Two lamps in a toy quadcopter's nose are covered from above by the shell and need holding from below. Datum: floor z = 0, x forward, y = 0 on the centreline; mm.

The lamps are 3 in diameter and point forward, axes at y = ±7.2, z = 26.5. Each has a 3.8 flange from x = 67.2 to 68.2. Behind it two bare legs, 0.5 square and 2.54 apart, run aft side by side at the same height. They must not touch each other, and the lamp must not turn.

The shell offers one boss at (65.5, 0), its end face at z = 24.1, with a 1.1 pilot 4.6 deep. The shell's rim is at z = 23.5; don't hang more than 1 below it, fastener aside. Loads are only the lamps' own weight in a crash. Sixty thousand a year, for dry rooms.

One screw has to secure both lamps, so the part is a bridge: a plate 17.4 × 5 × 0.8 mm with a 1.6 mm hole in the middle for a 1.4 mm screw. Its underside is at z = 23.3, just below the rim.

A pad 0.5 mm high at each end touches the underside of the flange, at 26.5 - 1.9 = 24.6 mm. Behind the flange, with 0.05 mm of play, a post rises between the legs. The legs leave 2.04 mm and the post is about 1.97 mm wide at their height, so it stops the lamp turning and sliding back, and keeps the legs apart.

PA6 insulates and is stiff enough at this thickness. The part is injection moulded in two halves without slides; the posts taper by 1° and their tops are chamfered to find the gap between the legs.

The model, in FreeCAD:

```python
"""Lamp keeper. Screwed up under the nose. A pad bears under each lamp's flange, and a post behind the flange keys it by its legs and keeps them apart."""

import math

import FreeCAD as App
import Part
from FreeCAD import Vector

LAMP_Y = 7.2
LAMP_Z = 26.5
HOOD_X = 69.2
HOOD_LIP = 1
LAMP_D = 3
LAMP_FLANGE_D = 3.8
LAMP_FLANGE = 1
LAMP_PITCH = 2.54
LAMP_X = HOOD_X - HOOD_LIP - LAMP_FLANGE
CLEAR_D = 1.6
KEEPER_X = 65.5
KEEPER_L = 5
KEEPER_T = 0.8
KEEPER_TOP = 24.1
KEEPER_PAD_W, KEEPER_POST_L, KEEPER_POST_W, KEEPER_PLAY = 2.4, 3.5, 2.05, 0.05
DRAFT = 1
LEAD_IN = 0.3

width = 2 * LAMP_Y + LAMP_D
bottom = KEEPER_TOP - KEEPER_T
keeper = Part.makeBox(KEEPER_L, width, KEEPER_T, Vector(KEEPER_X - KEEPER_L / 2, -width / 2, bottom))
corners = [e for e in keeper.Edges if abs(e.CenterOfMass.z - (bottom + KEEPER_T / 2)) < 0.01]
keeper = keeper.makeFillet(LEAD_IN, corners)
keeper = keeper.cut(Part.makeCylinder(CLEAR_D / 2, KEEPER_T + 2, Vector(KEEPER_X, 0, bottom - 1)))

pad_h = LAMP_Z - LAMP_FLANGE_D / 2 - KEEPER_TOP
post_top = LAMP_Z + LAMP_PITCH / 3
post_h = post_top - KEEPER_TOP
inset = post_h * math.tan(math.radians(DRAFT))
post_x = LAMP_X - KEEPER_PLAY

parts = []
for y in (-LAMP_Y, LAMP_Y):
    parts.append(Part.makeBox(
        2 * LAMP_FLANGE, KEEPER_PAD_W, pad_h,
        Vector(KEEPER_X + KEEPER_L / 2 - 2 * LAMP_FLANGE, y - KEEPER_PAD_W / 2, KEEPER_TOP)))
    # A wedge narrows along its y, so it is stood up along z
    post = Part.makeWedge(
        post_x - KEEPER_POST_L, 0, -KEEPER_POST_W / 2,
        -KEEPER_POST_W / 2 + inset, post_x - KEEPER_POST_L + inset,
        post_x, post_h, KEEPER_POST_W / 2,
        KEEPER_POST_W / 2 - inset, post_x - inset)
    post.rotate(Vector(0, 0, 0), Vector(1, 0, 0), 90)
    post.translate(Vector(0, y, KEEPER_TOP))
    top_edges = [e for e in post.Edges if abs(e.CenterOfMass.z - post_top) < 0.01]
    parts.append(post.makeChamfer(LEAD_IN, top_edges))

result = keeper.multiFuse(parts).removeSplitter()
Part.show(result)
```
